A pipe robot's track drive has a bevel gear room packed with grease for life. This part closes the room's open side, where the drive shaft comes out.

Measured from the step in the gear case:
- The room's bore is 62 mm. Outside the step it opens to 64 mm.
- A retaining ring, 59 mm inside, seats 1 mm outside the step and holds the part in.
- A turning pinion comes within 5 mm of the step on the inside.
- A sprocket hub, 23 mm across, turns 1.5 mm outside the step.
- The shaft is 18 mm across, on the bore's axis, and turns at up to 35 rpm. Its lip seal is 18 x 24 x 3 mm.

Grease must stay in and pipe dust out, at both the bore and the shaft. No gear load reaches the part. It must come out for service. Six are needed a year.

The work here is sealing, since no gear load arrives. Everything on the part but two tapped holes is round about one axis, so I turn it from 6061 bar, drill and tap the holes, and anodise it.

A 1 mm flange, 63.8 mm across, fills the space between the step and the retaining ring. Behind it a 61.94 mm spigot centres the cover in the 62 mm bore. The spigot is 4 mm long, which leaves 1 mm to the pinion.

An O-ring groove 2 mm wide goes into the spigot, with its floor at 59.7 mm. A 1.5 mm cord then has 1.15 mm of height in the bore and is squeezed by 23%.

The lip seal presses into a 24 mm seat, 3 mm deep, from the inside. The remaining 2 mm of thickness forms a shoulder behind it, with a 19 mm hole that clears the shaft by 0.5 mm all round. Small chamfers lead in both the seal and the spigot.

With the retaining ring out, the squeezed O-ring still holds the cover, and a plain flat outer face would give a puller no grip. So two blind M3 holes for pulling screws go into that face, opposite each other on a 44 mm circle. They are drilled to 4 mm at the point, so that 1 mm of metal still keeps the grease in. The thread is 2 mm deep, which is four turns, and leaves 1.25 mm of full bore below it for the lead of a bottoming tap.

CAD program (CadQuery, mm):

```python
"""Gear cover. Plugs the gear room under a retaining ring, and carries one shaft seal; z = 0 is its inner face"""

import cadquery as cq

LEAD_IN = 0.5
GEAR_ROOM_D = 62
COVER_T, COVER_FLANGE_T, COVER_MOUTH, COVER_GROOVE = 5, 1, 64, (1, 2)  # the groove: from the inner face, width
RING_GROOVE_DEPTH = 1.15
SEAL = (18, 24, 3)
PULL_X, PULL_THREAD, PULL_DRILL = 22, (3, 2), (2.5, 3.25)  # two blind M3 holes for pulling screws: diameter and depth of thread and drill


def section(profile):
    """The half section of a round piece, from (radius, z)."""
    return cq.Workplane("XZ").polyline(profile).close()


def gear_cover_profile():
    spigot, flange, seat, step = GEAR_ROOM_D / 2 - 0.03, COVER_MOUTH / 2 - 0.1, SEAL[1] / 2, COVER_FLANGE_T - COVER_T
    outside = [(flange, -COVER_T), (flange, step), (spigot, step), (spigot, -0.3), (spigot - 0.3, 0)]
    return [*outside, (seat + LEAD_IN, 0), (seat, -LEAD_IN), (seat, -SEAL[2]), (SEAL[0] / 2 + 0.5, -SEAL[2]), (SEAL[0] / 2 + 0.5, -COVER_T)]


def make_pull_hole():
    """What a pulling screw's hole takes out, with the drill's point at its end; z = 0 is its mouth"""
    (thread, depth), (drill, bottom) = PULL_THREAD, PULL_DRILL
    profile = [(0, 0), (thread / 2, 0), (thread / 2, depth), (drill / 2, depth), (drill / 2, bottom), (0, bottom + 0.3 * drill)]
    return section(profile).revolve(360, (0, 0), (0, 1))


pull_hole = make_pull_hole()

groove = (
    cq.Workplane("XY", origin=(0, 0, -sum(COVER_GROOVE)))
    .circle(GEAR_ROOM_D / 2)
    .circle(GEAR_ROOM_D / 2 - RING_GROOVE_DEPTH)
    .extrude(COVER_GROOVE[1])
)

cover = (
    section(gear_cover_profile())
    .revolve(360, (0, 0), (0, 1))
    .cut(groove)
    .cut(pull_hole.translate((-PULL_X, 0, -COVER_T)))
    .cut(pull_hole.translate((PULL_X, 0, -COVER_T)))
)

result = cover
```
